Background: the left upper leg of a small walking robot holds two standard servos, one driving the hip's pitch and one the knee. 100 are needed a year, for indoor use.

Requirements, from the hip axis at the plane of the servo tabs:
- Knee axis parallel, 76.5 mm below and 9.5 mm behind.
- Both outputs point inward. Servo case 40.3 x 20 mm, 26.6 mm deep behind the tabs; fixing holes 48 x 10 mm, the far pair 34 mm from the axis; tabs end 36.8 mm from it. The lead leaves the case's end nearer the axis, 23 mm behind the tabs, through a grommet 4.8 mm wide that reaches 13.4 mm from the axis.
- A fork reaches round each joint. Opposite the horn, a 3 x 7 x 3 bearing has its inner face 36.5 mm outward; an M3 screw from outside must clamp its inner ring here.
- The hip fork's web passes 22 mm from its axis, the knee fork's 23 mm.
- The knee fork points 16 degrees forward of straight down with the leg straight, and swings to 84 degrees back.
- Three servo leads run up the back.
- Either joint can jam at 2.0 N m.

The knee fork swings from 16 degrees forward to 84 back, so its middle lies 34 degrees back. I lean the knee servo's case 28 degrees forward above its axis, which puts the swing at 44 degrees to one side of the case and 56 to the other. This gives the thigh its crank. The hip case hangs down and the knee case stands up, with about 3 mm between their tabs.

The body is a PETG shell 30 mm wide and 24 mm deep, with 1.75 mm beside each pocket and a 3 mm floor. At 2.0 N m that section sees 2,000 / 1,265 = 1.6 MPa. It is printed on its inner face, so the layers run along the leg. The ends are rounded and reach 19.3 mm from their axes, inside both webs.

Stepped bosses rise to 36 mm opposite the horns. Each takes an M3 insert that stands out 0.5 mm and touches only the bearing's inner ring. A bridge with a 19 x 3 mm opening holds the leads to the back.

The part in FreeCAD (millimetres):

```python
"""Left thigh."""

import math
import FreeCAD as App
import Part
from FreeCAD import Vector

X = Vector(1, 0, 0)
Z = Vector(0, 0, 1)
LEAD_IN = 0.4
TAB_HOLES = [(x, y) for x in (-14, 34) for y in (-5, 5)]  # the standard 48 x 10 pattern
GROMMET_Z = -23
HORN_FACE = 18.5
POCKET_X, POCKET_W, POCKET_DEPTH = (-10.5, 30.5), 20.5, 27  # takes cases up to 40.7 x 20
LEAD_SLOT_X, LEAD_SLOT_W = -18, 5  # grommet and lead slide down this slot as the servo goes in
INSERT_D = 4
M3_CLEAR = 3.4
TAB_PILOT = 2
MOUTH_D, MOUTH_DEPTH = 4, 2.5  # where the tab screws' pilots come out of a link
SHEET = 2.5
BRACKET_X = (-HORN_FACE - SHEET, 39.5)
BOSS_D, BOSS_NOSE_D, BOSS_STEP, BOSS_TOP = 19, 14, 33.5, 36
BEARING_W = 3
PIVOT_INSERT_L, PIVOT_FACE = 5.7, BRACKET_X[1] - BEARING_W  # the insert stands proud of the boss, and touches the inner ring only
THIGH_W, THIGH_HALF, LINK_END, LINK_R = 30, 12, 17.5, 5
KNEE_AT, KNEE_CRANK = (0, 9.5, -76.5), 28
THIGH_STEP, THIGH_BULGE, THIGH_BLEND = -37.5, 40, 11
THIGH_HOLLOW = 25.5
BRIDGE_X, BRIDGE_GAP, BRIDGE_BAR, BRIDGE_W = (5, 24), 3, 1.6, 6  # holds the leads to the link's back; a plug passes beside two of them
THIGH_BRIDGE = -22


def block(x, y, z):
    return Part.makeBox(abs(x[1] - x[0]), abs(y[1] - y[0]), abs(z[1] - z[0]), Vector(min(x), min(y), min(z)))


def both(half):
    return -half, half


def stud(at, along, d, length):
    return Part.makeCylinder(d / 2, length, Vector(*at), along)


def placed(shapes, place):
    return [shape.transformed(place.toMatrix()) for shape in shapes]


def outline(corners):
    """A closed outline of (y, z, radius) corners, each rounded, in the plane x = 0."""
    points = [Vector(0, y, z) for y, z, _ in corners]
    arcs = []
    for i, point in enumerate(points):
        radius = corners[i][2]
        back = (points[i - 1] - point).normalize()
        ahead = (points[(i + 1) % len(points)] - point).normalize()
        inward = (back + ahead).normalize()
        angle = back.getAngle(ahead) / 2
        reach = radius / math.tan(angle)
        middle = point + inward * (radius / math.sin(angle) - radius)
        arcs.append((point + back * reach, middle, point + ahead * reach))
    edges = []
    for i, arc in enumerate(arcs):
        edges.append(Part.LineSegment(arcs[i - 1][2], arc[0]).toShape())
        edges.append(Part.Arc(*arc).toShape())
    return Part.Face(Part.Wire(edges))


def turned(point, degrees, about=(0, 0)):
    c, s = math.cos(math.radians(degrees)), math.sin(math.radians(degrees))
    return about[0] + point[0] * c - point[1] * s, about[1] + point[0] * s + point[1] * c


def servo_pocket(place, pilot_depth):
    """The servo's pocket with its lead-in, the slot for its grommet and lead, and four pilots for the tab screws."""
    x0, x1 = POCKET_X
    cuts = [
        block(POCKET_X, both(POCKET_W / 2), (-POCKET_DEPTH, 0)),
        block((LEAD_SLOT_X, x0), both(LEAD_SLOT_W / 2), (-POCKET_DEPTH, 0)),
    ]
    for x, y in TAB_HOLES:
        cuts.append(stud((x, y, 0), -Z, TAB_PILOT, pilot_depth))
    rims = []
    for depth, flare in ((0, LEAD_IN), (LEAD_IN, 0)):
        a, b, w = x0 - flare, x1 + flare, POCKET_W / 2 + flare
        rims.append(Part.makePolygon([Vector(x, y, -depth) for x, y in ((a, -w), (b, -w), (b, w), (a, w), (a, -w))]))
    cuts.append(Part.makeLoft(rims, True, True))
    return placed(cuts, place)


def pilot_mouths(place, thickness):
    return placed([stud((x, y, -thickness), Z, MOUTH_D, MOUTH_DEPTH) for x, y in TAB_HOLES], place)


def lead_groove(place, up=-1):
    """The lead's way from its slot over the link's end to the back."""
    x = tuple(-GROMMET_Z + end for end in both(LEAD_SLOT_W / 2))
    return placed([block(x, (0, 16), (up * (LINK_END - 1.5), up * LINK_END))], place)


def pivot_hole(at, along):
    """The insert's hole ends in a shoulder that sets how far it stands out; the melt goes into the hole beyond."""
    depth = PIVOT_INSERT_L - (PIVOT_FACE - BOSS_TOP)
    return [stud(at, along, INSERT_D, depth), stud(at, along, M3_CLEAR, depth + 1.5)]


def pivot_boss(y, z, face):
    return [
        stud((face, y, z), X, BOSS_D, BOSS_STEP - face),
        stud((face, y, z), X, BOSS_NOSE_D, BOSS_TOP - face),
    ]


def lead_bridge(back, z):
    bridge = block((BRIDGE_X[0] - 2, BRIDGE_X[1] + 2), (back, back + BRIDGE_GAP + BRIDGE_BAR), (z - BRIDGE_W / 2, z + BRIDGE_W / 2))
    return bridge.cut(block(BRIDGE_X, (back, back + BRIDGE_GAP), (z - BRIDGE_W, z + BRIDGE_W)))


KNEE_FRAME = App.Placement(Vector(*KNEE_AT), App.Rotation(X, KNEE_CRANK))


def pitch_seat(along):
    return App.Placement(Vector(0, 0, 0), App.Rotation(along, (-X).cross(along), -X, "ZXY"))


def make_left_thigh():
    half, knee = THIGH_HALF, KNEE_AT[1:]
    thigh = outline([
        (half, LINK_END, LINK_R), (-half, LINK_END, LINK_R), (-half, THIGH_STEP, THIGH_BLEND),
        (*turned((-half, THIGH_BULGE), KNEE_CRANK, knee), THIGH_BLEND),
        (*turned((-half, -LINK_END), KNEE_CRANK, knee), LINK_R), (*turned((half, -LINK_END), KNEE_CRANK, knee), LINK_R),
        (*turned((half, THIGH_HOLLOW), KNEE_CRANK, knee), THIGH_BLEND), (half, THIGH_STEP, THIGH_BLEND),
    ]).extrude(X * THIGH_W)
    for place in (pitch_seat(-Z), KNEE_FRAME * pitch_seat(Z)):
        for tool in servo_pocket(place, THIGH_W) + pilot_mouths(place, THIGH_W):
            thigh = thigh.cut(tool)
    for tool in lead_groove(App.Placement(), 1) + lead_groove(KNEE_FRAME):
        thigh = thigh.cut(tool)
    for y, z in ((0, 0), knee):
        for part in pivot_boss(y, z, THIGH_W):
            thigh = thigh.fuse(part)
        for tool in pivot_hole((BOSS_TOP, y, z), -X):
            thigh = thigh.cut(tool)
    thigh = thigh.fuse(lead_bridge(half, THIGH_BRIDGE))
    return thigh.removeSplitter()


result = make_left_thigh()
Part.show(result)
```
